Four posts hold a battery deck above the electronics in a drone's nose, 48 mm from the top of the floor to the underside of the deck. Floor and deck are both 4 mm plywood with a 4.5 mm hole on each post's axis, and the deck must come off from above while the posts stay; at two of the posts, the edge of an electronics tray passes 5 mm from the axis. Deck and packs weigh 3.4 kg and land at up to 3 g, which is 25 N down on each post, while a bulkhead takes the lengthwise push; the workshop needs 240 posts a year.

25 N is nothing for a metal post, so the screws and the tray decide its size. I take 8 mm round 6061 bar: it leaves 1 mm to the tray's edge and 2 mm of metal round an M4 thread.

Each end is tapped M4, 10 mm deep. A 10 mm screw through 4 mm of plywood engages by 6 mm and cannot bottom. A round post can turn with the upper screw, though, and that loosens the lower one. So the lower screw is set with medium-strength thread locker and the upper one with low-strength: the upper lets go first, and the post stays on the floor when the deck is lifted. Between the threads, 28 mm stay solid.

Turning suits it: face to 48 mm, drill and tap both ends, and chamfer the rims by 0.4 mm so that no burr holds the deck off its seat. All four must be equally long, or the deck rocks.

The model, in FreeCAD:

```python
"""Post under the battery deck; z = 0 is the top of the floor."""

import FreeCAD as App
import Part
from FreeCAD import Vector

PLY = 4
FLOOR_Z = 254
FLOOR_TOP = FLOOR_Z + PLY
DECK_Z = 306

high = DECK_Z - FLOOR_TOP
post = Part.makeCylinder(4, high)
post = post.makeChamfer(0.4, [e for e in post.Edges if isinstance(e.Curve, Part.Circle)])
for origin, direction in (
    (Vector(0, 0, high), Vector(0, 0, -1)),
    (Vector(0, 0, 0), Vector(0, 0, 1)),
):
    post = post.cut(Part.makeCylinder(4 / 2, 10, origin, direction))

result = post
Part.show(result)
```
